A wafer robot's wrist is steered by a belt that rolls round a wheel fixed at the elbow. The wheel at the wrist has 40 teeth and must turn half as far as the elbow does. The belt is a GT type of 5 mm pitch, 9 mm wide, and pulls about 31 N when the wrist needs 1 N m.

Heights are from the top of the elbow bearing's inner ring, 30 mm in bore and 41.6 mm outside, which this wheel must also clamp down. The fixed post inside it is 20 mm across, stands 3 mm high and has a 9 mm bore for lines, four M3 threads on a 14.5 mm circle and a 3 mm dowel 7.25 mm off the axis. A bush fills the room between post and ring, and ends 0.3 mm below the ring's top. For the belt to mesh with the blade straight, a tooth groove must lie 3.8° clockwise of the dowel, seen from above. The belt's lower edge runs at 4.75 mm. A plastic tray with a 22.6 mm spigot, 1.8 mm long, is pressed in on top; the cover lies at 21.5 mm. 300 are needed each year.

Half the wrist wheel's 40 teeth makes 20, with tips 30.7 mm across. The blank is turned from 6061, and teeth and holes are milled in one set-up, so the dowel hole fixes the teeth's angle.

The foot is 36.5 mm across and 4.5 mm high. Its underside presses on the bearing's ring and its top is the belt's lower flange. The socket for the post is 3.3 mm deep over a 3 mm nose, so the four M3 screws clamp the ring and not the post.

The toothed face is 9.5 mm for a 9 mm belt. The screws sit on a web 4.7 mm thick in a recess 22.5 mm wide, which also grips the tray's spigot. Tooth grooves 2 mm deep leave 2.1 mm of wall round it, ample for 31 N.

The model, in CadQuery:

```python
"""Elbow pulley."""

import math
import cadquery as cq

LINK = 190  # between the pivots of each link
REACH = 3
CLEAR = {3: 3.4, 4: 4.5, 5: 5.5, 8: 9}
PIN_FIT = 0.02  # a pin's hole is reamed so much under to grip it, or over to let it slip in
SMALL_PIN = 3
UPPER_TEETH = (40, 20)
UPPER_BELT_TEETH = 108
UPPER_BELT_Z = 373
UPPER_FACE = 9.5
TIP_R = 0.7
TOOTH_LEAD_IN = 0.8
GROOVE_RUN_OUT = (3, 0.6)
ELBOW_LIPS = (36.5, 47)
PIVOT_NIP = 0.3
ELBOW_TOP = 368.5
PIVOT_SEAT = 20
PIVOT_BORE = 9
PIVOT_NOSE = 3
PIVOT_TOP_PCD = 14.5
ELBOW_TRENCH = (195, 43)
IDLER_AT = (82, 14.4)
IDLER_D = 32
TRAY_SPIGOT = (22.5, 1.8)


def polar(radius, angle):
    return radius * math.cos(math.radians(angle)), radius * math.sin(math.radians(angle))


def circle_of(diameter, count, start=0):
    return [polar(diameter / 2, start + k * 360 / count) for k in range(count)]


def level(z):
    return cq.Workplane("XY", origin=(0, 0, z))


GT_5M = dict(pitch=5, land=0.57, back=1.31, tooth=(3.02, 1.93), groove=(3.175, 2))  # a reamed groove with a flared mouth: the tooth rolls in 0.07 clear


def pitch_radius(profile, teeth):
    return teeth * profile["pitch"] / (2 * math.pi)


def tip_diameter(profile, teeth):
    return round(2 * (pitch_radius(profile, teeth) - profile["land"]), 2)


def groove_circle(profile, teeth):
    d, depth = profile["groove"]
    return tip_diameter(profile, teeth) - 2 * depth + d


UPPER_WHEELS = [
    ((0, 0), pitch_radius(GT_5M, UPPER_TEETH[0])),
    ((LINK, 0), pitch_radius(GT_5M, UPPER_TEETH[1])),
    (IDLER_AT, -IDLER_D / 2 - GT_5M["back"]),
]


def belt_path(wheels):
    """For each wheel, anticlockwise: centre, radius (negative on the belt's back), the belt's outward angle as it arrives, its wrap, and the run to the next."""
    leaves, runs = [], []
    for (a, ra), (b, rb) in zip(wheels, wheels[1:] + wheels[:1]):
        apart = math.dist(a, b)
        leaves.append(math.atan2(b[1] - a[1], b[0] - a[0]) - math.acos((ra - rb) / apart))
        runs.append(math.sqrt(apart ** 2 - (ra - rb) ** 2))
    return [(centre, r, leaves[k - 1], math.copysign(math.copysign(1, r) * (leaves[k] - leaves[k - 1]) % math.tau, r), runs[k]) for k, (centre, r) in enumerate(wheels)]


def belt_length(path):
    return sum(r * wrap + run for _, r, _, wrap, run in path)


def on_belt(path, along, out):
    """The point that lies so far along the pitch line, and so far outside it."""
    along %= belt_length(path)
    for (x, y), r, start, wrap, run in path:
        if along <= r * wrap + run + 1e-9:
            angle, straight = start + min(along, r * wrap) / r, max(along - r * wrap, 0)
            return x + (r + out) * math.cos(angle) - straight * math.sin(angle), y + (r + out) * math.sin(angle) + straight * math.cos(angle)
        along -= r * wrap + run


def groove_angle(wheels, teeth, k):
    """Where a tooth of the belt lies on wheel k."""
    path = belt_path(wheels)
    step = belt_length(path) / teeth
    middle = belt_length(path[:k]) + path[k][1] * path[k][3] / 2
    x, y = on_belt(path, round(middle / step) * step, 0)
    return math.degrees(math.atan2(y - wheels[k][0][1], x - wheels[k][0][0]))


def toothed_outline(teeth):
    """An arm pulley's round grooves and rounded tips, with a groove on +x."""
    return (
        cq.Sketch()
        .circle(tip_diameter(GT_5M, teeth) / 2)
        .parray(groove_circle(GT_5M, teeth) / 2, 0, 360, teeth)
        .circle(GT_5M["groove"][0] / 2, mode="s")
        .reset()
        .vertices()
        .fillet(TIP_R)
    )


ELBOW_PULLEY_GROOVE = groove_angle(UPPER_WHEELS, UPPER_BELT_TEETH, 1) - 2 * REACH - ELBOW_TRENCH[0]
PIVOT_TOP_HOLES = circle_of(PIVOT_TOP_PCD, 4, 45)
PIVOT_TOP_PIN = polar(PIVOT_TOP_PCD / 2, 90)
ELBOW_PULLEY_TIP = tip_diameter(GT_5M, UPPER_TEETH[1])
ELBOW_FACE, ELBOW_WEB = UPPER_BELT_Z - ELBOW_TOP, PIVOT_NOSE + 5
TOP = ELBOW_FACE + UPPER_FACE

# The toothed face, with a lead-in for the belt at its free end
teeth = (
    level(ELBOW_FACE)
    .placeSketch(toothed_outline(UPPER_TEETH[1]))
    .extrude(UPPER_FACE)
    .rotate((0, 0, 0), (0, 0, 1), ELBOW_PULLEY_GROOVE)
)
tip_r = ELBOW_PULLEY_TIP / 2
lead_in = (
    cq.Workplane("XZ")
    .polyline([
        (tip_r - TOOTH_LEAD_IN - 1, TOP + 1),
        (tip_r + 1, TOP - TOOTH_LEAD_IN - 1),
        (tip_r + 1, TOP + 1),
    ])
    .close()
    .revolve(360, (0, 0, 0), (0, 1, 0))
)
teeth = teeth.cut(lead_in)

# The flange, into which the grooves run out a little
pulley = level(0).circle(ELBOW_LIPS[0] / 2).extrude(ELBOW_FACE).union(teeth)
pulley = (
    pulley.copyWorkplane(level(ELBOW_FACE))
    .pushPoints(circle_of(groove_circle(GT_5M, UPPER_TEETH[1]), UPPER_TEETH[1], ELBOW_PULLEY_GROOVE))
    .hole(GROOVE_RUN_OUT[0], GROOVE_RUN_OUT[1])
)

# The tray's spigot above the web, the pivot's seat below it
pulley = pulley.copyWorkplane(level(TOP)).cboreHole(PIVOT_BORE, TRAY_SPIGOT[0], TOP - ELBOW_WEB)
pulley = pulley.copyWorkplane(level(0)).circle(PIVOT_SEAT / 2).cutBlind(PIVOT_NOSE + PIVOT_NIP)
pulley = pulley.faces("<Z").edges().chamfer(0.3)
pulley = pulley.faces(">Z").edges(cq.selectors.NearestToPointSelector((0, 0, TOP))).chamfer(0.3)

# Screws and pin into the pivot
pulley = pulley.copyWorkplane(level(ELBOW_WEB)).pushPoints(PIVOT_TOP_HOLES).hole(CLEAR[3], ELBOW_WEB)
pulley = pulley.copyWorkplane(level(ELBOW_WEB)).pushPoints([PIVOT_TOP_PIN]).hole(SMALL_PIN + PIN_FIT, ELBOW_WEB)

result = pulley
```
